The tilting cradle of a gas cooker needs a rear wall that ties its sides together and lets flue gas out. Sizes are from the cradle's middle and the counter, at the cooking angle. The side walls are 386 mm apart outside and run from z 175 to 375. The hood above is 344 mm wide up to z 495, then slopes in to 210 mm at z 545. A bulkhead, 247.6 mm wide, passes through near z 290. Its drive needs the room below it, from z 190, and the flue gas the room above it, up to z 464. Behind, a chimney box joins on from x −137 to 172, up to z 470. A drive cover starts at z 172, sloping 20° down to the rear, and takes M4 screws at x −105, 15 and 140, 13 mm along that slope. A hand on the drum puts up to 85 N m into the bulkhead, which is welded to this part. 500 a year.

One sheet closes both cradle and hood, so its outline simply follows them: 386 mm wide to z 375, then the hood's shape up to 545. It is 1.5 mm 304, laser-cut, and welded to the side walls, which it keeps from racking.

The window is 248 mm wide, 0.2 mm clear of the bulkhead on each side, so the seam can be welded. Its corners have a 10 mm radius to spread the stress from the drive's 85 N m.

Above the chimney box, eleven upright slots of 60 × 10 mm let gas out of the hood itself, 64 cm² in all. They start 11 mm above the window, which leaves a continuous band across the plate.

The lower edge is folded into a 22 mm lip at the cover's slope. It stiffens the plate under the window and has three 5.4 mm holes for clinched M4 nuts.

The model, in build123d:

```python
"""Back plate. Closes cradle and hood; its window passes the drive below the bulkhead and the flue gas above it"""

from math import cos, radians, sin, tan
from build123d import *

CLINCH = {3: (4.2, 6.3, 1.5), 4: (5.4, 7.9, 2), 6: (8.7, 11, 4)}  # self-clinching nuts: hole, body, height
THIN_T = 0.8  # guards, duct and drive cover
CRADLE_HALF = 193
CRADLE_TOP = 375
CRADLE_BACK = 298
BACK_T, BACK_FOOT, LIP_L, LIP_FALL = 1.5, 172, 22, 20
BACK_Y = CRADLE_BACK - BACK_T
HOOD_HALF = 172
HOOD_TOP_HALF = 105
HOOD_EAVES = 495
HOOD_TOP = 545
WINDOW_HALF, WINDOW_FOOT, WINDOW_TOP = 124, 190, 464
FLUE_SLOTS, FLUE_PITCH, FLUE_Z, FLUE_L, FLUE_W = 11, 18, 505, 60, 10
CHIMNEY_Y = 332
FIREWALL_T = 1
COVER_T = THIN_T
COVER_TOP = 356
COVER_FLANGE = 18
DRIVE_SCREW_X = (-105, 15, 140)


def polar(r, angle):
    return (r * cos(radians(angle)), r * sin(radians(angle)))


def facing(x, y, z, way):
    """A place whose Z points along way."""
    return Plane((x, y, z), z_dir=way).location


RIGHT = (1, 0, 0)
LEFT = (-1, 0, 0)
BACK = (0, 1, 0)
LIP = Plane((0, BACK_Y, BACK_FOOT), x_dir=RIGHT, z_dir=(0, *polar(1, 90 - LIP_FALL)))
DRIVE_SCREWS = [*(facing(x, CHIMNEY_Y + FIREWALL_T + COVER_T, COVER_TOP + COVER_FLANGE / 2 + 1, BACK) for x in DRIVE_SCREW_X),
                *(LIP.location * Pos(x, LIP_L - 9, -COVER_T) * Rot(180, 0, 0) for x in DRIVE_SCREW_X)]


def flange(flat, a, b, length, t, angle=90, relief=(0, 0), inset=(0, 0), taper=(0, 0)):
    """Edge flange, inside radius t. The flat's outer face lies on the plane, its metal to the left of a-b; sizes go to the outer corner.
    relief shortens the bend at a and b, inset the flange, taper its tip. Gives the flange's plane, which starts at b."""
    a, b = flat.from_local_coords(a), flat.from_local_coords(b)
    along, span, setback = (b - a).normalized(), (b - a).length, 2 * t * tan(radians(angle / 2))
    out = along.cross(flat.z_dir)
    section = Plane(a, x_dir=out, z_dir=-along)
    with BuildSketch(section) as edge:
        Polygon((-setback, 0), (t, 0), (t, t), (-setback, t), align=None)
    extrude(edge.sketch, span, dir=along, mode=Mode.SUBTRACT)
    with BuildSketch(section.offset(-relief[0])) as bend:
        with Locations((-setback, 2 * t)):
            Circle(2 * t)
            Circle(t, mode=Mode.SUBTRACT)
            Polygon((0, 0), *(polar(4 * t, -90 + angle * k / 2) for k in range(3)), align=None, mode=Mode.INTERSECT)
    extrude(bend.sketch, span - sum(relief), dir=along)
    leaf = Plane(b, x_dir=-along, z_dir=flat.z_dir * cos(radians(angle)) - out * sin(radians(angle)))
    root = setback / length
    with BuildSketch(leaf) as wall:
        Polygon((inset[1] + taper[1] * root, setback), (span - inset[0] - taper[0] * root, setback),
                (span - inset[0] - taper[0], length), (inset[1] + taper[1], length), align=None)
    extrude(wall.sketch, t, dir=leaf.z_dir)
    return leaf


def holes(places, d, depth=4):
    with Locations(*places):
        Hole(d / 2, depth)


def slots(plane, middles, length, width, angle=0, depth=4):
    with BuildSketch(plane) as cut:
        with Locations(*middles):
            SlotOverall(length, width, rotation=angle)
    extrude(cut.sketch, depth, both=True, mode=Mode.SUBTRACT)


def row(count, pitch, middle=0):
    return [middle + pitch * (k - (count - 1) / 2) for k in range(count)]


def hood_outline():
    half = [(HOOD_HALF, CRADLE_TOP), (HOOD_HALF, HOOD_EAVES), (HOOD_TOP_HALF, HOOD_TOP)]
    return [*half, *((-x, z) for x, z in half[::-1])]


flat = Plane((0, BACK_Y, 0), x_dir=LEFT, z_dir=BACK)
with BuildPart() as back:
    with BuildSketch(flat):
        Polygon((-CRADLE_HALF, BACK_FOOT), (CRADLE_HALF, BACK_FOOT), (CRADLE_HALF, CRADLE_TOP), *hood_outline(), (-CRADLE_HALF, CRADLE_TOP), align=None)
        with Locations((0, (WINDOW_FOOT + WINDOW_TOP) / 2)):
            RectangleRounded(2 * WINDOW_HALF, WINDOW_TOP - WINDOW_FOOT, 10, mode=Mode.SUBTRACT)
    extrude(amount=BACK_T)
    flange(flat, (-CRADLE_HALF, BACK_FOOT), (CRADLE_HALF, BACK_FOOT), LIP_L, BACK_T, 90 - LIP_FALL)
    slots(flat, [(x, FLUE_Z) for x in row(FLUE_SLOTS, FLUE_PITCH)], FLUE_L, FLUE_W, 90)
    holes(DRIVE_SCREWS[3:], CLINCH[4][0])

result = back.part
```
